Two cabinet doors meet in the middle, and each has a quarter-turn latch. We need the tongue that the latch swings behind a fixed steel bar to hold the door shut; 240 a year. Measured from the latch's axis, the bar's near edge is 25 mm away and the bar is 40 mm wide. The neighbouring latch, with a tongue pointing the other way, has its axis at 90 mm. The latch shaft is 10 mm in diameter and ends in a 6 mm square, 2.8 mm long, with an M4 thread in its end. The square begins 0.7 mm behind the bar's rear face. Turned by 90°, the tongue must clear the bar. Someone may pull on the shut door with 100 N.

The tongue has to pass 25 mm to get behind the bar and stay under 45 mm to miss its neighbour. I make it 38 mm long from the axis, which laps the bar by 13 mm and leaves 14 mm between the two tips. The round end at the shaft has a radius of 9 mm, so after a quarter turn it clears the bar by 16 mm.

It is 3 mm S235, laser-cut, tumbled and zinc-plated. The thickness is just over the 2.8 mm square, so the M4 screw clamps the plate and not the shaft's end. The square hole is 6.2 mm. With 100 N at the bar's edge the bending moment beside the hole is about 2.2 N m. Across the 11 mm of steel left there, that is some 130 MPa, against a yield of 235.

CAD program (CadQuery, mm):

```python
"""Latch cam."""

import math
import cadquery as cq

PLATE_T = 3

# direction from each wheel's centre to where the straight sides touch it
a = math.acos((9 - 6) / 32)
c, s = math.cos(a), math.sin(a)

cam = (
    cq.Workplane("XZ")
    .moveTo(9 * c, -9 * s)
    .lineTo(32 + 6 * c, -6 * s)
    .threePointArc((32 + 6, 0), (32 + 6 * c, 6 * s))
    .lineTo(9 * c, 9 * s)
    .threePointArc((-9, 0), (9 * c, -9 * s))
    .close()
    .moveTo(0, 0)
    .rect(6.2, 6.2)
    .extrude(-PLATE_T)
)

result = cam
```
